- Closes the outer side of a track's rear guard, between its sheet roof and the frame.
- Datum: the sprocket axis; u runs forward down a 39-degree slope, n square up from it.
- Roof: a steel strip. Its underside is 64.5 from the axis over the sprocket, then runs forward falling at 22 degrees, and drops steeply near its end.
- Beam: its flat outer side is the wall's plane, u 70 to 192, n -34 to -9, with an M4 thread at u 137, n -26.
- Block: u 50 to 70, n -34 to 36, standing 4 proud of that plane, fillet-welded to the beam's end.
- Gusset: welded to the beam, lies in the same plane, from u 153 on, with a round top of radius 25 about u 178, n 87.
- Front guard: its upper edge is level, 61 below the datum, and steps up by 5 from 236 ahead of it.
- A bearing housing covers the sprocket's middle from outside: radius 41 about the datum, and as wide forward to u 92. Its inner face is 4 out from the wall's plane.
- Light hand pressure, rain. 1,200 a year.

Everything this wall meets lies in one plane or stands through it, so it is a flat sheet with a shaped edge: 1.5 mm steel DC01, laser-cut, then welded to the roof and powder coated with it.

The upper edge follows the underside of the roof, which gives a continuous line for the weld. The lower edge steps round the frame. It passes 2 mm over the block and 6 mm ahead of it, and 1 mm from the gusset, including a hollow of 26 mm radius round its top. At the front it ends 0.5 mm above the front guard. These gaps let the finished guard drop into place over a welded frame. The one ahead of the block is wider for the sake of a weld: a fillet of 4 mm leg in the corner of block and beam reaches u 74, and an edge only 2 mm from the block, at u 72, would land on it by 2 mm. At u 76 the edge clears the weld by 2 mm, and the housing, which reaches u 92, still covers the gap.

Between block and gusset a tongue reaches down over the beam to n -32. Below n -7 it stops at u 144, 9 mm short of the gusset, which leaves room for the gusset's weld to the beam: a fillet of 4 mm leg on the gusset's edge reaches back to u 149. This notch rises past the beam's top at n -9, because above it the wall's edge is at u 152. If it ended at n -15, that edge would land on the last 6 mm of the weld, by 3 mm. One 4.5 mm hole in the tongue takes the M4 screw that holds this side. Behind the block the wall stops higher up, since the housing covers the middle.

The model, in build123d:

```python
"""Outer wall, drawn flat: X runs forward and Y up, which the notes below call z.
The sprocket axis is at DRIVE, not at the origin. The cap is the guard's roof."""

import math
from build123d import *

BEAM_Z = 28
DRIVE, SLOPE = (-248, 201), 39  # sprocket axis; from it u runs down the sloped run and n up, square to that
HINGE, APEX_R, GUSSET_X, GUSSET_Z = (-55, 157), 25, -13, 50
SLOPE_U = (70, 192)
BLOCK_H = 70
BELT_PITCH = 20
BELT_BACK = 4
LUG_H = 10
SPROCKET_TEETH = 15
PITCH_R = SPROCKET_TEETH * BELT_PITCH / math.tau
RUN_N = -PITCH_R - BELT_BACK - LUG_H  # lug tips of the sloped run
SHEET = 1.5
GUARD_SEAM = 140
CAP_R, CAP_SLOPE, CAP_END, CAP_RUN, CAP_BEND_R, CAP_STEEP, CAP_LEG = 66, 22, 110, 199.4, 14, 58, 41.9
WALL_LOW, WALL_SCREW, WALL_NOTCH = -32, (137, -26), (144, -7)  # the notch clears the gusset's weld, up past the beam's top


def polar(centre, r, angle):
    return centre[0] + r * math.cos(math.radians(angle)), centre[1] + r * math.sin(math.radians(angle))


def on_slope(u, n):
    """x and z of a place given along and across the sloped run."""
    return polar(polar(DRIVE, u, -SLOPE), n, 90 - SLOPE)


def spans(circles):
    """A string drawn anticlockwise round (x, y, r) circles, r negative where it bends the other way.
    For each circle: where it arrives, how far it turns there, where it leaves, and its heading then."""
    headings = []
    for (x0, y0, r0), (x1, y1, r1) in zip(circles, [*circles[1:], circles[0]]):
        lean = max(-1, min(1, (r0 - r1) / math.hypot(x1 - x0, y1 - y0)))
        headings.append(math.degrees(math.atan2(y1 - y0, x1 - x0) + math.asin(lean)))
    turns = [(b - a) % 360 if r >= 0 else -((a - b) % 360) for (_, _, r), a, b in zip(circles, [headings[-1], *headings], headings)]
    return [(polar(c, c[2], h - t - 90), t, polar(c, c[2], h - 90), h) for c, t, h in zip(circles, turns, headings)]


def around(circles, grow=0):
    """The face inside that string; a circle of radius 0 is a sharp corner."""
    circles = [(x, y, r + grow) for x, y, r in circles]
    path, edges = spans(circles), []
    for c, (arrive, turn, leave, heading), (following, *_) in zip(circles, path, [*path[1:], path[0]]):
        if c[2]:
            edges.append(Edge.make_three_point_arc(arrive, polar(c, c[2], heading - turn / 2 - 90), leave))
        if math.dist(leave, following) > 1e-4:
            edges.append(Edge.make_line(leave, following))
    return Face(Wire(edges))


HINGE_U = (HINGE[0] - DRIVE[0]) * math.cos(math.radians(SLOPE)) - (HINGE[1] - DRIVE[1]) * math.sin(math.radians(SLOPE))
BEAM_N = RUN_N + BEAM_Z
BLOCK_TOP = BEAM_N + BLOCK_H
CLEARANCE = {3: 3.4, 4: 4.5, 5: 5.5, 6: 6.6, 8: 9, 10: 11}


def gusset_front(z):
    """x at that height of the line one millimetre ahead of the gusset."""
    _, _, start, heading = spans([(GUSSET_X, GUSSET_Z, 1), (*HINGE, APEX_R + 1)])[0]
    return start[0] + (z - start[1]) / math.tan(math.radians(heading))


CAP_BEND = polar(polar(DRIVE, CAP_RUN, -CAP_SLOPE), CAP_R - CAP_BEND_R, 90 - CAP_SLOPE)


def under_cap(depth):
    """From the cap's front end over its bend and the sprocket to its rear end, so deep under its top."""
    front = polar(polar(CAP_BEND, CAP_BEND_R - depth, 90 - CAP_STEEP), CAP_LEG, -CAP_STEEP)
    return [(*front, 0), (*CAP_BEND, CAP_BEND_R - depth), (*DRIVE, CAP_R - depth), (*polar(polar(DRIVE, CAP_R - depth, CAP_END), 3, CAP_END + 90), 0)]


def guard_wall(lower_edge, screw, hole):
    """A wall under the cap; lower_edge: corners (u, n) from the rear to the gusset."""
    top, seam = under_cap(SHEET), GUARD_SEAM + 0.5
    top[0] = (*polar(top[0], 2.5, 180 - CAP_STEEP), 0)  # clear of the front guard
    nose = (top[0][0] - (top[0][1] - seam) * math.tan(math.radians(SLOPE)), seam, 0)
    with BuildPart() as part:
        extrude(around([*top, *[(*on_slope(u, n), 0) for u, n in lower_edge], (*HINGE, -APEX_R - 1), (gusset_front(seam), seam, 0), nose]), amount=SHEET)
        with Locations(screw):
            Hole(hole / 2)
    return part.part


block, gusset = (SLOPE_U[0] + 6, BLOCK_TOP + 2), HINGE_U - APEX_R - 1  # the block's weld to the beam takes 4 of the 6

result = guard_wall([(-34, 18), (0, block[1]), block, (block[0], WALL_LOW), (WALL_NOTCH[0], WALL_LOW), WALL_NOTCH, (gusset, WALL_NOTCH[1])], on_slope(*WALL_SCREW), CLEARANCE[4])
```
